Left half, split at y = 0, of a toy cannon's breech; 20 a year. From the bore axis, x rearward, the barrel for 6 mm pellets ends at x = −11.5 with dovetails at z = ±10. A striker 9.8 mm square, centred at z = 0.9, rests from x = 1 to 12 and moves back 8.5 mm; a 2 mm fin stands on it and a 3.6 mm tooth hangs below. Its spring, 7.3 mm wide and 20.6 long when free, works between x = 3 and 22.5 with up to 8.2 N, against a tongue on the right half, 8.3 mm high, that reaches 5 mm across the split. The striker's 4.8 mm nose reaches forward to x = −8.5, over a silicone nub, 3 mm thick and 5 long, that lies across the bore at x = −7.6, z = −4.05 and holds the pellet. A 17.2 mm cam turns about z = −14.4, a Hall switch 9.3 mm to its left; the servo's ears (case 22.8 × 12.2) lie at x = 31.2. The hopper sits at z = 18.4, rising 10.3° rearward. A side arm's 8 mm square key enters at x = z = 0, 18.3 mm out. The base's socket, 22.4 × 33.4 mm, lies at z = −26.9, falling 9.7° rearward. Two 2 × 8 mm dowels line up the halves, and two 2.5 × 12 mm tapping screws, with their heads seated 6 mm from the split in the right half, hold them together.

Striker, spring, cam and servo can't be threaded into a closed housing, so the breech is split along the bore and everything is laid in this half. It is PLA, printed with the parting face up, so the striker's guide needs no supports.

The channel is 10.4 mm square, 0.3 mm wider a side than the striker, with a wall of 1.1 mm beside it where it runs out behind the solid drum. The cam's chamber has 0.6 mm of room round the cam and a 2 mm wall, which thins to 1.2 mm under the striker's channel, at the edge of the tooth's slot. Behind the spring's working length the pocket runs on to x = 24.2, so the spring can lie free until the other half squeezes it.

A throat of 7 mm lets one pellet down into the bore, and a slot above the channel lets the fin pass. A jaw stands 0.1 mm beside the servo's case and helps to keep it from turning. The Hall switch has a pocket with a groove for its lead. The column ends at the slope of the base and takes a screw from below.

The part in FreeCAD (millimetres):

```python
"""Left breech. The works are laid in this half, with silicone grease on the cam's ramp and journal and in the striker's channel."""

import FreeCAD as App
import Part
from FreeCAD import Vector
import math

PLAY = 0.2  # a side, between prints that plug together
SLIDE = 0.3  # a side, in the cannon's works
LEAD_IN = 0.4
SERVO_W = 12.2
SERVO_UP, SERVO_DOWN = 6.8, 15.9
COLLAR_D = 11.6
GEAR_COVER_D, GEAR_COVER_X = 5.6, -6.6
HORN_TOP = 15
HORN_T = 1.5
TURRET_SCREW = (2.5, 12)
PILOT = 0.8  # of a screw's diameter
LID_WALL = 2
DECK_Z, DECK_SLOPE = 26, 9.7  # the robot's lid under the base, in the robot's frame: its height at x = 0, and its fall to the rear
DECK_FROM, DECK_TO, BROW_R, TAIL_R = -8, 28, 500, 215
TURRET_X, BORE_Z = 10, 53
BASE_FLOOR = 1.8
COLUMN_L, COLUMN_W, COLUMN_R, COLUMN_TOP = 22, 33, 7.5, -9
TURRET_SCREW_Y = 12.5
DRUM = [(0, 1.5, 14.3, 19.6), (7, 1.4, 13.9, 19.1), (12, 1, 13.1, 17.8), (16, 0.4, 11.9, 15), (18.3, 0, 10.5, 11.2)]  # y, middle x, half length, half height
BREECH_FRONT, BARREL_PAD = -11.5, (13, 29)
BRACKET_W, BRACKET_WALL = 25, 2.8
BRACKET_SIDE = [(6, 2), (21, -1.5), (38, 3.6), (48.3, 3.6), (49.7, 2.2), (49.7, -4.5), (47.3, -7.8), (13.3, -23), (6, -23)]
TENON_Z, TENON_W, TENON_DEPTH, TENON_NECK, TENON_HEAD = 10, 10, 3, 4, 6.4  # the barrel's dovetails, which the halves close round
ARM_KEY = 8
ARM_KEY_DEPTH = 4
HOPPER_Z = 18.4
HOPPER_SLOPE = 10.3
HOPPER_FRONT = -5.5
HOPPER_W = 36.6
HOPPER_WALL = 2
HOPPER_FLOOR = 1.4
HOPPER_VEE = 2.5
BORE_D, THROAT_D, FEED_X = 6.6, 7, -5  # 6 mm airsoft pellets pass even a tight print
NUB_D, NUB_L, NUB_AT = 3, 5, (-7.6, -4.05)
NOSE_D = 4.8
STRIKER_W = 9.8
STRIKER_FRONT = 1
STRIKER_REAR = 12
STROKE = 8.5
STRIKER_LOW = -4  # its underside passes over the cam's chamber
SPRING_Z = STRIKER_LOW + STRIKER_W / 2  # the spring lies in the middle of the striker, a little above the bore
TOOTH_W = 3.6
FIN_T, FIN_PLAY = 2, 0.5  # a fin on the striker rakes through the hopper's outlet at every shot, and breaks the pellets' arches
FIN_FRONT = 3
FIN_TOP = 23.5
FUNNEL_W, FUNNEL_L, FUNNEL_FOOT = 6.8, 15, [(-3, 9), (1, 9)]  # one pellet wide, from a slot in the hopper's floor down to the throat
FEED_RIB_END, FEED_RIB_LOW, FEED_RIB_TOP = 28, 9.2, 23
SPRING_D = 7.3
SPRING_TO = 22.5
CHANNEL_END = STRIKER_REAR + STROKE + 0.5
TONGUE_H = SPRING_D + 1
TONGUE_L = 5
CAM_Z, CAM_R, CAM_CORE_R, CAM_FRONT, CAM_FLANGE = -14.4, 8.6, 4.6, -5, -1.8
RAMP_FOOT = 0.1
MAGNET_X = 0.4
SENSOR = (3, 1.5, 4.1)
SENSOR_FACE = 9.3
CAM_ROOM, HOUSING_WALL, HOUSING_W = 0.6, 2, 12.6
GUN_SERVO_X = 31.2  # the ears' underside
BULKHEAD_X, CAM_REAR = GUN_SERVO_X - SERVO_UP - PLAY, GUN_SERVO_X - HORN_TOP + HORN_T
BREECH_SCREWS, BREECH_SCREW_SEAT = [(-6.5, -22), (24.2, 12.7)], 6
DOWELS, DOWEL_D, DOWEL_L = [(24.2, 19), (22, -22.8)], 2, 8
X, Y, Z = Vector(1, 0, 0), Vector(0, 1, 0), Vector(0, 0, 1)


def lid_height(x):
    sag = min(x - DECK_FROM, 0) ** 2 / (2 * BROW_R) + max(x - DECK_TO, 0) ** 2 / (2 * TAIL_R)
    return DECK_Z - x * math.tan(math.radians(DECK_SLOPE)) - sag


DECK = App.Placement(Vector(TURRET_X, 0, lid_height(TURRET_X)), App.Rotation(Y, DECK_SLOPE))
BREECH = App.Placement(Vector(TURRET_X, 0, BORE_Z), App.Rotation())
HOPPER = App.Placement(Vector(0, 0, HOPPER_Z), App.Rotation(Y, -HOPPER_SLOPE))  # in the breech's frame


def block(x, z, length, width, height):
    """A box to the rear and up from x and z, with its middle at y = 0."""
    return Part.makeBox(length, width, height, Vector(x, -width / 2, z))


def rounded(box, r, axis):
    """The box with its edges along the axis rounded."""
    edges = [e for e in box.Edges if abs((e.Vertexes[1].Point - e.Vertexes[0].Point).dot(axis)) > 0.001]
    return box.makeFillet(r, edges)


def side_prism(points, half_w):
    """A side view's outline, extruded half_w each way from y = 0."""
    corners = [Vector(x, -half_w, z) for x, z in points]
    return Part.Face(Part.makePolygon(corners + corners[:1])).extrude(Vector(0, 2 * half_w, 0))


def along_bore(r, x, end, z=0):
    """A cylinder at height z that runs to the rear from x to end."""
    return Part.makeCylinder(r, end - x, Vector(x, 0, z), X)


def across(r, half_l, x, z):
    """A cylinder that runs half_l each way from (x, 0, z)."""
    return Part.makeCylinder(r, 2 * half_l, Vector(x, -half_l, z), Y)


def column():
    """The breech's upright column, cut to the slope of the base's floor."""
    height = BORE_Z / 2
    post = rounded(block(-COLUMN_L / 2, COLUMN_TOP - height, COLUMN_L, COLUMN_W, height), COLUMN_R, Z)
    above = block(-100, BASE_FLOOR, 200, 200, 100)
    return post.common(above.transformed((BREECH.inverse() * DECK).toMatrix()))


def tenons(play=0.0):
    neck, head = TENON_NECK / 2 + play / 2, TENON_HEAD / 2 + play
    front, rear = BREECH_FRONT, BREECH_FRONT + TENON_DEPTH + play
    return [side_prism([(front, z + neck), (rear, z + head), (rear, z - head), (front, z - neck)], TENON_W / 2 + 0.1)
            for z in (-TENON_Z, TENON_Z)]


def feed_way():
    """What breech and hopper give up for the pellets and the fin, in the breech's frame."""
    def lip(x, z):
        point = HOPPER.multVec(Vector(x, 0, z))
        return point.x, point.z

    # the throat
    throat = Part.makeCylinder(THROAT_D / 2, HOPPER_Z + 4, Vector(FEED_X, 0, 0), Vector(-FEED_X, 0, HOPPER_Z))
    # the funnel
    front = HOPPER_FRONT + HOPPER_WALL
    funnel = side_prism([*FUNNEL_FOOT, lip(FUNNEL_L, 0), lip(FUNNEL_L, HOPPER_VEE), lip(front, HOPPER_VEE), lip(front, 0)], FUNNEL_W / 2)
    # the fin's slot
    slot = block(FIN_FRONT - SLIDE, 0, CHANNEL_END - FIN_FRONT + SLIDE, FIN_T + 2 * FIN_PLAY, FIN_TOP + HOPPER_FLOOR)
    return [throat, funnel, slot]


def breech():
    """Both halves as one: drum, column and the servo's bracket, with the rooms for the works."""
    channel, chamber_r = STRIKER_W + 2 * SLIDE, CAM_R + CAM_ROOM
    servo_rear = GUN_SERVO_X + SERVO_DOWN + PLAY

    sections = []
    for y, x, half_l, half_h in [*((-row[0], *row[1:]) for row in DRUM[:0:-1]), *DRUM]:
        ellipse = Part.Ellipse(Vector(x, y, half_h), Vector(x - half_l, y, 0), Vector(x, y, 0))
        sections.append(Part.Wire(ellipse.toShape()))
    drum = Part.makeLoft(sections, True, False, False, 8)

    bracket = side_prism(BRACKET_SIDE, BRACKET_W / 2)
    # the barrel's seat
    pad_w, pad_h = BARREL_PAD
    barrel_seat = rounded(block(BREECH_FRONT, -pad_h / 2, -BREECH_FRONT, pad_w, pad_h), 3, X)
    # the hopper's seat
    hopper_seat = rounded(block(2 - 14 / 2, -7, 14, 16, 7), 4, Z).transformed(HOPPER.toMatrix())
    # the housings of spring and cam
    spring_housing = rounded(block(0, -HOUSING_W / 2, BULKHEAD_X, HOUSING_W, HOUSING_W), 2, X)
    cam_housing = along_bore(chamber_r + HOUSING_WALL, 0, BULKHEAD_X, CAM_Z)
    # the rib round funnel and fin
    rib = block(0, 0, FEED_RIB_END, HOUSING_W, FEED_RIB_TOP)
    rib = rib.makeFillet(2, [e for e in rib.Edges
                             if abs(e.CenterOfMass.x - FEED_RIB_END) < 0.01 and abs(e.CenterOfMass.z - FEED_RIB_TOP) < 0.01])

    gun = drum.multiFuse([column(), bracket, barrel_seat, hopper_seat, spring_housing, cam_housing, rib]).removeSplitter()
    gun = gun.cut(block(BREECH_FRONT - 100, -100, 100, 200, 200))
    gun = gun.cut(block(-100, 0, 200, 200, 100).transformed(HOPPER.toMatrix()))

    # the servo's well, and a jaw each side that keeps its case from turning
    gun = gun.cut(block(BULKHEAD_X, FEED_RIB_LOW - BORE_Z, servo_rear - BULKHEAD_X, BRACKET_W - 2 * BRACKET_WALL, BORE_Z))
    jaw_x = (GUN_SERVO_X + servo_rear) / 2 + 0.5
    jaw_y = (SERVO_W + PLAY + BRACKET_W - BRACKET_WALL) / 4
    jaw_w = (BRACKET_W - BRACKET_WALL - SERVO_W - PLAY) / 2
    jaws = [Part.makeBox(10, jaw_w, 6, Vector(jaw_x - 5, s * jaw_y - jaw_w / 2, -5 - 3)) for s in (-1, 1)]
    gun = gun.multiFuse(jaws).removeSplitter()

    rooms = [
        along_bore(BORE_D / 2, BREECH_FRONT, FEED_X + THROAT_D / 2),
        along_bore(NOSE_D / 2 + SLIDE, BREECH_FRONT, STRIKER_FRONT),
        block(STRIKER_FRONT, SPRING_Z - channel / 2, CHANNEL_END - STRIKER_FRONT, channel, channel),
        along_bore(SPRING_D / 2 + SLIDE, STRIKER_FRONT, SPRING_TO, SPRING_Z),
        # the slot for the striker's tooth
        block(RAMP_FOOT, STRIKER_LOW + 0.1 - CAM_R, CHANNEL_END - RAMP_FOOT, TOOTH_W + 4 * SLIDE, CAM_R),
        # the cam's journal and chamber, and the seat of the servo's collar
        along_bore(CAM_CORE_R + SLIDE, CAM_FRONT - CAM_ROOM, CAM_FLANGE - CAM_ROOM, CAM_Z),
        along_bore(chamber_r, CAM_FLANGE - CAM_ROOM, CAM_REAR + 1, CAM_Z),
        along_bore(COLLAR_D / 2 + PLAY, CAM_REAR + 1, BULKHEAD_X, CAM_Z),
        along_bore(GEAR_COVER_D / 2 + PLAY, CAM_REAR, BULKHEAD_X, CAM_Z - GEAR_COVER_X),
    ]
    gun = gun.cut(rooms)
    gun = gun.cut(feed_way())

    sockets = [across(NUB_D / 2 + 0.05, NUB_L / 2 + 0.1, *NUB_AT)]
    # two dowels, shut in between the halves, line them up
    sockets += [across((DOWEL_D + PLAY) / 2 + LEAD_IN, DOWEL_L / 2 + PLAY, x, z) for x, z in DOWELS]
    sockets += tenons(PLAY)
    # sockets for the arms' keys
    key, key_depth = ARM_KEY + PLAY, ARM_KEY_DEPTH + PLAY
    sockets += [Part.makeBox(key, 2 * key_depth, key, Vector(-key / 2, s * HOPPER_W / 2 - key_depth, -key / 2)) for s in (-1, 1)]
    for s in (-1, 1):
        screw = Part.makeCylinder(PILOT * TURRET_SCREW[0] / 2, TURRET_SCREW[1] - LID_WALL + 1, Vector(0, s * TURRET_SCREW_Y, 0))
        sockets.append(screw.transformed((BREECH.inverse() * DECK).toMatrix()))
    return gun.cut(sockets).removeSplitter()


half = breech().common(Part.makeBox(200, 100, 200, Vector(-100, -100, -100)))

# room for the tongue, and for the spring's end until that comes
tongue_w, tongue_h = TONGUE_L + PLAY, TONGUE_H + 2 * PLAY
tongue_room = Part.makeBox(BULKHEAD_X - SPRING_TO + PLAY, tongue_w, tongue_h,
                           Vector(SPRING_TO - PLAY, -tongue_w, SPRING_Z - tongue_h / 2))

# the sensor's pocket, and the groove that its lead is glued in
pocket_w, pocket_h = SENSOR_FACE + SENSOR[1], SENSOR[2] + 2 * PLAY
pocket = Part.makeBox(BULKHEAD_X + SENSOR[0], pocket_w, pocket_h,
                      Vector(MAGNET_X - SENSOR[0] / 2 - PLAY, -pocket_w, CAM_Z - pocket_h / 2))

screws = [Part.makeCylinder(PILOT * TURRET_SCREW[0] / 2, TURRET_SCREW[1] - BREECH_SCREW_SEAT + 1, Vector(x, 0, z), -Y)
          for x, z in BREECH_SCREWS]

result = half.cut([tongue_room, pocket, *screws]).removeSplitter()
Part.show(result)
```
